Background: a stepper motor with a lead screw lifts the stage of a vacuum coater. The motor hangs below the chamber on two rods, and this part joins them. Positions in mm from the screw's axis.

- Motor underneath: 42.3 square, centring rim 22 across and 2 high, M3 threads at (±15.5, ±15.5).
- Rods above: 9.6 across, at (±34, 0), each with an M5 thread in its end.
- Thrust of up to 160 N, up or down.
- A sensor with an M8 × 1 barrel, 40 long, points up at (22, −30). Its height is set at assembly, then locked with a nut 13 across flats.
- Normal room air, 300 pieces a year.

All the interfaces lie in one plane, so a flat plate is enough. I have it laser cut from 6.35 mm 6061-T6, then drilled, tapped and tumbled.

As a beam on the two rods, it sees at most 80 N × 34 mm = 2.7 N m in the middle. There the 22.2 mm motor bore leaves about 41 mm of width, and the stress is 10 MPa. Thinner metal would also carry that, but the sensor screws straight into the plate, and 6.35 mm gives its fine thread six turns. Turning the barrel sets its height.

The plate is 88 mm wide, 10 mm past each rod's centre. It runs from y −40 to 23: just past the motor on one side, and 10 mm past the sensor on the other. The motor's and rods' screws have plain clearance holes, so the screw can find its own line before they are tightened.

CAD program (OpenSCAD, mm):

```openscad
// Lift plate.

$fn = 96;

SIDES = [-1, 1];  // left, right
CLEAR_3 = 3.4;  // clearance holes
CLEAR_5 = 5.5;
SENSOR_D = 8;

ROD_X = 34;
LIFT_PLATE_T = 6.35;
HOME_AT = [22, -30];
STEPPER_HOLES = [for (a = SIDES, b = SIDES) [15.5 * a, 15.5 * b]];
STEPPER_PILOT = 22;
LIFT_PLATE_Y = [-40, 23];
LIFT_CORNER = 6;

module bore(d, places = [[0, 0]]) {
    for (p = places)
        translate(p) circle(d = d);
}

module window(u0, u1, v0, v1, r) {
    offset(r = r) offset(delta = -r)
        translate([u0, v0]) square([u1 - u0, v1 - v0]);
}

linear_extrude(height = LIFT_PLATE_T)
difference() {
    window(-ROD_X - 10, ROD_X + 10, LIFT_PLATE_Y[0], LIFT_PLATE_Y[1], LIFT_CORNER);
    bore(STEPPER_PILOT + 0.2);  // NEMA 17
    bore(CLEAR_3, STEPPER_HOLES);
    bore(CLEAR_5, [for (a = SIDES) [a * ROD_X, 0]]);
    bore(SENSOR_D, [HOME_AT]);
}
```
